End piece for a drone's plug-on right wing panel. It closes the panel's inner end and carries the panel's parts of the joint.

Datum: chord plane z 0, x aft, y right from the aircraft's centreline.
- Panel face at y 506.3; skins 0.8 mm, Clark Y, chord 178 mm from x -80. A rear web starts near x 55.
- Joiner sleeve, 16 mm, at x -18, z 6.2, from the panel's face outward. The joiner bonded in it takes the panel's 13 N m of bending into the fixed wing. Ribs at y 580 and 656 hold the sleeve too.
- Panel spar, 10 mm, at x 3, z 4.5, starting at y 508.3.
- Locating pin, 6 mm, at x 46, z 4.5, reaching y 521.
- Round connector, 9.8 mm, at x 30, z 6, with a 2 mm peg at y 520.8 that points aft and ends 5.9 mm from the connector's axis.
- The fixed wing has a pocket 12.4 mm wide at x -52, from y 491.5 outward and from z 0 up to z 8.3. An M3 screw rises there at y 497 to retain the panel.
- 120 a year.

Joiner, pin, connector and screw must line up with the fixed wing at once, so their seats belong in one piece. Sintered PA12 forms them together.

The closing plate is 4 mm thick and fits inside the skins with a bond line. The joiner sleeve passes through a 16.2 mm bore and shares the bending out between this plate and the ribs farther out. Even if only the rib at y 580 worked with the plate, 72 mm away, each would take 13 N m / 72 mm = 180 N. On the bore's 16 x 4 mm that is 2.8 MPa, which is little for PA12. Measured from the panel's face, one block 17 mm deep supports both pin and connector, and a boss 12 mm deep holds the spar. The pin sits 64 mm behind the joiner, a long lever against twist. A groove in the connector's bore takes its peg.

A tongue 12 mm wide and 8 mm high reaches about 14 mm into the fixed wing's pocket. It holds a threaded insert for the M3 screw. The screw only keeps the panel from sliding off, because the joiner and pin take the flight loads.

The part in build123d (millimetres):

```python
"""Root rib right."""

import math
from functools import cache
from build123d import *

CUT, KEEP = Mode.SUBTRACT, Mode.INTERSECT
GLUE = 0.1  # bond line
SKIN = 0.8
INNER = SKIN + 0.15
ROOT_Y = 75
JOINT_Y = 506
TIP_Y = 888
PANEL_Y = JOINT_Y + 0.3
LEAD_X, LEAD_SWEEP = -148, 0.135
TRAIL_X, TRAIL_SWEEP = 108, -0.02
WING_FOIL = [(0, 0, 0), (0.5, 1.3, -1.2), (2, 2.85, -2.25), (5, 4.95, -2.9), (10, 7.05, -3.3), (16, 8.7, -3.35), (22, 9.6, -3.12), (30, 10.15, -2.8), (40, 10.2, -2.4), (50, 9.6, -2),
             (60, 8.5, -1.6), (70, 6.9, -1.2), (80, 4.9, -0.8), (90, 2.6, -0.4), (100, 0, 0)]
WING_FLANK = 0.04
TRAIL_LAND = 0.2  # half the room between the skins at the trailing edge
SPAR_X = -18
SPAR_Z = 6.2
SPAR_D = 16
OUTER_SPAR_X = 3
OUTER_SPAR_Z = 4.5
OUTER_SPAR_D = 10
DUCT_Z = 6
ROOT_RIB = 4
LATCH_X, LATCH_Y, PIN_X, PIN_Z, PIN_HOLE, AILERON_PLUG_X = -52, 497, 46, 4.5, 6.3, 30
AILERON_CHORD = 31
FLAP_WEB_X = -12
KEY_HOLE = 2.1
PLUG_LENGTH = 16
PLUG_PEG = 14.5
TAIL_WAY = 10


def block(x0, x1, y0, y1, z0, z1, mode=Mode.ADD):
    add(Solid.make_box(abs(x1 - x0), abs(y1 - y0), abs(z1 - z0), Plane((min(x0, x1), min(y0, y1), min(z0, z1)))), mode=mode)


def rod(d, a, b, mode=Mode.ADD):
    """A round boss or hole from a to b."""
    way = Vector(b) - Vector(a)
    add(Solid.make_cylinder(d / 2, way.length, Plane(a, z_dir=way)), mode=mode)


def spline(points):
    return Edge.make_spline([Vector(p) for p in points], parameters=list(range(len(points))))


def closed(*runs):
    """A wire through runs of points: a spline through each, and straight lines between them."""
    edges = []
    for run, after in zip(runs, (*runs[1:], runs[0])):
        edges += [spline(run)] if len(run) > 2 else [Edge.make_line(*run)] if len(run) == 2 else []
        edges += [Edge.make_line(run[-1], after[0])] if (Vector(run[-1]) - Vector(after[0])).length > 1e-6 else []
    return Wire(edges)


def foil(table, lead, trail, depth):
    """Upper and lower side of a section as (x, height) from nose to tail, depth under the outer face."""
    chord, sides = trail - lead - 2 * SKIN, []
    for column, way in ((1, 1), (2, -1)):
        line = [(lead + SKIN + row[0] * chord / 100, row[column] * chord / 100 + way * TRAIL_LAND * (row[0] > 0)) for row in table]
        side = [(lead + depth, 0)]
        for before, (x, h), after in zip(line, line[1:], [*line[2:], line[-1]]):
            slope = math.atan2(after[1] - before[1], after[0] - before[0])
            side.append((x - way * (SKIN - depth) * math.sin(slope), h + way * (SKIN - depth) * math.cos(slope)))
        side[-1] = (trail - depth, side[-1][1]) if depth < SKIN else (side[-1][0], way * max(way * side[-1][1], 0.7 * TRAIL_LAND))
        sides.append(side)
    return sides


def wing_edges(y):
    reach = max(abs(y), ROOT_Y)
    return LEAD_X + LEAD_SWEEP * reach, TRAIL_X + TRAIL_SWEEP * reach


def wing_foil(y, depth=0.0):
    return foil(WING_FOIL, *wing_edges(y), depth)


def foil_wire(sides, y, rise=0.0):
    """A section across y; its lower side may be left off."""
    return closed(*([(x, y, h + rise) for x, h in side[::way]] for side, way in zip(sides, (1, -1))))


@cache
def wing(depth, *stations):
    """The wing's body about its chord plane, depth under the outer face."""
    return Solid.make_loft([foil_wire(wing_foil(y, depth), y) for y in stations], ruled=True)


def hinge_frame(trail, y, chord, flank, sweep):
    """The frame of a control surface: on the underside, one flap chord ahead of the trailing edge."""
    along = Vector(sweep, 1, 0).normalized()
    aft = Vector(1, -sweep, flank).normalized()
    edge = Vector(trail, y, -TRAIL_LAND - SKIN + SKIN * flank)
    return Location(Plane(edge - aft * chord, x_dir=aft, z_dir=aft.cross(along)))


def aileron_frame(side):
    y = (PANEL_Y + TIP_Y) / 2
    return hinge_frame(wing_edges(y)[1], side * (y + AILERON_CHORD * abs(TRAIL_SWEEP)), AILERON_CHORD, WING_FLANK, side * TRAIL_SWEEP)


def behind(frame, x):
    """Cuts away all that lies aft of x in a hinge's frame."""
    add(frame * Solid.make_box(200, 1400, 100, Plane((x, -700, -50))), mode=CUT)


def span_hole(d, x, z, y0=-1300, y1=1300):
    rod(d, (x, y0, z), (x, y1, z), CUT)


def connector_seat(y0, y1, peg):
    """The bore of an aileron connector, with a groove for its peg from the joint to the station peg."""
    span_hole(TAIL_WAY, AILERON_PLUG_X, DUCT_Z, y0, y1)
    block(AILERON_PLUG_X, AILERON_PLUG_X + TAIL_WAY / 2 + 1.2, JOINT_Y, peg + math.copysign(KEY_HOLE / 2, peg - JOINT_Y), DUCT_Z - KEY_HOLE / 2, DUCT_Z + KEY_HOLE / 2, CUT)


@cache
def make_root_rib_right():
    """Closes the outer panel. Its tongue takes the retaining screw"""
    with BuildPart() as rib:
        block(-200, 200, PANEL_Y, PANEL_Y + ROOT_RIB, -20, 40)
        block(AILERON_PLUG_X - 6.5, PIN_X + 5, PANEL_Y, PANEL_Y + PLUG_LENGTH + 1, -20, 40)
        rod(OUTER_SPAR_D + 4, (OUTER_SPAR_X, PANEL_Y, OUTER_SPAR_Z), (OUTER_SPAR_X, PANEL_Y + 12, OUTER_SPAR_Z))
        add(wing(INNER, PANEL_Y, PANEL_Y + 30), mode=KEEP)
        behind(aileron_frame(1), FLAP_WEB_X - GLUE)
        block(LATCH_X - 6, LATCH_X + 6, LATCH_Y - 5, PANEL_Y + 1, 0, 8)
        rod(4, (LATCH_X, LATCH_Y, 0), (LATCH_X, LATCH_Y, 6), CUT)
        rod(3.2, (LATCH_X, LATCH_Y, 0), (LATCH_X, LATCH_Y, 8), CUT)
        span_hole(SPAR_D + 2 * GLUE, SPAR_X, SPAR_Z)
        span_hole(OUTER_SPAR_D + 2 * GLUE, OUTER_SPAR_X, OUTER_SPAR_Z, PANEL_Y + 2)
        connector_seat(JOINT_Y, JOINT_Y + 30, PANEL_Y + PLUG_PEG)
        span_hole(PIN_HOLE, PIN_X, PIN_Z, 0, JOINT_Y + 15)
    return rib.part


result = make_root_rib_right()
```
